- Carries and drives one wheel of a 480 kg indoor robot. Positions run outward from the wheel carrier's inner face.
- Gearbox: hollow output, bore 20 mm with a 6 mm keyway, from −66 to +3 mm.
- Two 6204 bearings (20 × 47 × 14): 8 to 22 and 33 to 47 mm, with a spacer between. The inner rings must be held both ways.
- Shaft seal for 25 mm diameter: 52.5 to 59.5 mm.
- Wheel hub: bore 20 mm with a 6 mm keyway, from 61 to 91 mm, held by a 3 mm washer and an M8 screw in the axle's end.
- Tyre load acts at 75 mm: 840 N steady, 2,200 N in shocks. Torque 23 N m, peak 60. Speed 130 rpm.
- The gearbox must slide off by hand. 300 a year.

Everything fits a 20 mm shaft with one collar, so I turn it from C45, 140 mm long from −50 to 90.

The 25 mm collar starts at 47 mm and does three jobs: stop for the bearings, running face for the seal, and shoulder for the hub. A circlip groove just inside the first bearing closes the other side.

The bearing seats are 20.01 mm for a light press, and both are turned in one chucking so they run true. The ends are 19.97 mm, so gearbox and wheel slide on. The outer end stops 1 mm inside the hub, so the washer clamps the hub and not the shaft.

A shock bends it by 2,200 N × 35 mm = 77 N m at the outer bearing: 98 MPa. Peak torque adds 38 MPa shear, together about 118 MPa. At the 3.5 mm deep keyseats, counting only the 16.5 mm round that remains, shear is 68 MPa.

CAD program (FreeCAD, mm):

```python
"""Axle."""

import FreeCAD as App
import Part
from FreeCAD import Vector

UP = Vector(0, 0, 1)
BEHIND = Vector(1, 0, 0)
PITCH = {3: 0.5, 4: 0.7, 5: 0.8, 6: 1, 8: 1.25, 10: 1.5}
AXLE_D = 20
COLLAR_D = 25
KEY_W = 6
KEY_L = 25
KEY_SEAT = 3.5
BEARING_W = 14
BEARING_AT = (8, 33)
COLLAR_AT = BEARING_AT[1] + BEARING_W
CIRCLIP_T, CIRCLIP_GROOVE = 1.2, 19  # DIN 471
HUB_AT = 61
HUB_L = 30
AXLE_TAIL = -50
KEY_AT = (-30, HUB_AT + 14.5)


def stadium(length, height):
    r = height / 2
    x = length / 2 - r
    outline = [
        Part.LineSegment(Vector(-x, -r, 0), Vector(x, -r, 0)),
        Part.Arc(Vector(x, -r, 0), Vector(x + r, 0, 0), Vector(x, r, 0)),
        Part.LineSegment(Vector(x, r, 0), Vector(-x, r, 0)),
        Part.Arc(Vector(-x, r, 0), Vector(-x - r, 0, 0), Vector(-x, -r, 0)),
    ]
    return Part.Face(Part.Wire([line.toShape() for line in outline]))


def turned(profile):
    """A round piece from its half section: points (radius, z)."""
    points = [Vector(r, 0, z) for r, z in profile]
    face = Part.Face(Part.makePolygon(points + points[:1]))
    return face.revolve(Vector(0, 0, 0), UP, 360)


def tapped(d, depth):
    """A blind tapped hole, down from the origin."""
    core_depth = depth + 3 * PITCH[d]
    thread = Part.makeCylinder(d / 2, depth, Vector(0, 0, -depth))
    core = Part.makeCylinder(round(d - PITCH[d], 1) / 2, core_depth, Vector(0, 0, -core_depth))
    return thread.fuse(core).removeSplitter()


END_THREAD = 18
SLIP = 0.03  # off the diameter of a shaft that is pushed in by hand
SEAT_R = (AXLE_D + 0.01) / 2  # k5, for the inner rings
AXLE_END = HUB_AT + HUB_L - 1
AXLE_INNER = [(AXLE_D / 2 - 1, AXLE_TAIL), ((AXLE_D - SLIP) / 2, AXLE_TAIL + 1), ((AXLE_D - SLIP) / 2, BEARING_AT[0] - CIRCLIP_T), (SEAT_R, BEARING_AT[0]),
              (SEAT_R, COLLAR_AT), (COLLAR_D / 2, COLLAR_AT)]
AXLE_OUTER = [(COLLAR_D / 2, HUB_AT - 1.5), (COLLAR_D / 2 - 0.75, HUB_AT), ((AXLE_D - SLIP) / 2, HUB_AT), ((AXLE_D - SLIP) / 2, AXLE_END - 1), (AXLE_D / 2 - 1, AXLE_END)]
GROOVE_L = CIRCLIP_T + 0.1
KEYSEAT_W = KEY_W - 0.03  # P9


def key_place(at):
    return App.Placement(Vector(AXLE_D / 2 - KEY_SEAT, 0, at), App.Rotation(UP, BEHIND.cross(UP), BEHIND, "ZXY"))


def sleeve(outer, inner, length):
    return Part.makeCylinder(outer / 2, length).cut(Part.makeCylinder(inner / 2, length))


axle = turned([(0, AXLE_TAIL), *AXLE_INNER, *AXLE_OUTER, (0, AXLE_END)])
axle = axle.cut(sleeve(AXLE_D + 2, CIRCLIP_GROOVE, GROOVE_L).translated(Vector(0, 0, BEARING_AT[0] - GROOVE_L)))
for at in KEY_AT:
    keyseat = stadium(KEY_L, KEYSEAT_W).extrude(Vector(0, 0, KEY_W))
    axle = axle.cut(keyseat.transformed(key_place(at).toMatrix()))
axle = axle.cut(tapped(8, END_THREAD).translated(Vector(0, 0, AXLE_END)))

result = axle.removeSplitter()
Part.show(result)
```
